- Lit eye of a toy robot, seen through a smoked visor. It should glow evenly blue.
- Datum: the eye's centre, 20 mm left of the face's middle and 103.8 mm above the floor.
- It sits in a black mask, 1.2 mm thick, whose front is a ball of radius 113.45 mm. The ball's centre lies on the face's middle line, 93 mm above the floor.
- Mask openings: an upright oval ring, 15.4 x 22.8 mm outside and 2.16 mm wide, split by a level bar 1.64 mm high; inside it a pupil of 8.4 x 12.4 mm.
- Behind the mask, an oval tunnel of 17.5 x 24.9 mm is open to the back. The lamp board ends it, about 10 mm behind the mask.
- Two blue lamps on that board light it.
- It carries no load but must stay put when the toy is dropped.
- 100,000 a year.

Two point lamps some 10 mm away would show as bright dots through clear plastic, so the eye is moulded in blue diffusing polycarbonate, which spreads their light and colours it.

The ring's two arcs and the pupil are separate openings. Three loose inserts would be slow to place, so one oval plate behind the mask carries all three. It measures 17.2 x 24.6 mm, which leaves about 0.15 mm to the tunnel all round and a rim 1 mm wide outside the ring for the bond.

The plate is 1.1 mm thick and curved on the mask's own centre, so it lies against the mask everywhere. The lit shapes rise about 1.2 mm from it and fill the openings to within 0.05 mm of the mask's front. They have 0.08 mm play at the edges. From outside the figure then looks flush, with no dark step round it.

CAD program (build123d, mm):

```python
"""Left eye, drawn where it sits in the robot, not about its own centre.

The origin is at floor level on the robot's middle line, 34 mm behind the visor's foremost point.
x runs to the robot's own left, z up, and the face looks toward -y.
"""

import functools
from build123d import *

FACE_R, FACE_Y, FACE_Z = 115, -34, 93  # the face is a sphere with its tip here
VISOR_T = 1.5
BAFFLE_T = 1.2
FACE_GAP = 0.05
EYE_X, EYE_Z, EYE_BREAK = 20, 103.8, 1.8
EYE_RING, EYE_BAND, PUPIL = (7.6, 11.3), 2, (4.1, 6.1)
LENS_T = 1.1
LENS_RIM = 1
BAFFLE_R = FACE_R - VISOR_T - FACE_GAP
CUT = Mode.SUBTRACT


def across(y):
    """A sketch plane with x and z as its axes; a positive extrusion runs toward the face."""
    return Plane.XZ.offset(-y)


def through(face, y0, y1):
    """A sketched face drawn out between two depths."""
    return Solid.extrude(across(y0) * face, (0, y1 - y0, 0))


@functools.cache
def face_ball(radius):
    """A ball about the face's centre."""
    return Solid.make_sphere(radius, Plane((0, FACE_Y + FACE_R, FACE_Z), x_dir=(0, 1, 0), z_dir=(0, 0, 1)))


def face_layer(face, outer, inner):
    """What lies behind a sketched face between two radii of the face's ball."""
    return (through(face, FACE_Y - 1, 0) & face_ball(outer)) - face_ball(inner)


def eye_figure(x, grow=0):
    """The lit faces of one eye: two arcs and the pupil."""
    with BuildSketch() as eye:
        with Locations((x, EYE_Z)):
            Ellipse(EYE_RING[0] + grow, EYE_RING[1] + grow)
            Ellipse(EYE_RING[0] - EYE_BAND - grow, EYE_RING[1] - EYE_BAND - grow, mode=CUT)
            Rectangle(3 * EYE_RING[0], EYE_BREAK - 2 * grow, mode=CUT)
            Ellipse(PUPIL[0] + grow, PUPIL[1] + grow)
    return eye.faces()


def eye_room(x, grow=0):
    return Face(Wire.make_ellipse(EYE_RING[0] + LENS_RIM + grow, EYE_RING[1] + LENS_RIM + grow, Plane((x, EYE_Z, 0))))


LENS_R = BAFFLE_R - BAFFLE_T - 0.03
room = eye_room(EYE_X)
figure = eye_figure(EYE_X)

with BuildPart() as part:
    add(face_layer(room, LENS_R, LENS_R - LENS_T))
    add([face_layer(f, BAFFLE_R - 0.05, LENS_R - LENS_T / 2) for f in figure])

result = part.part
```
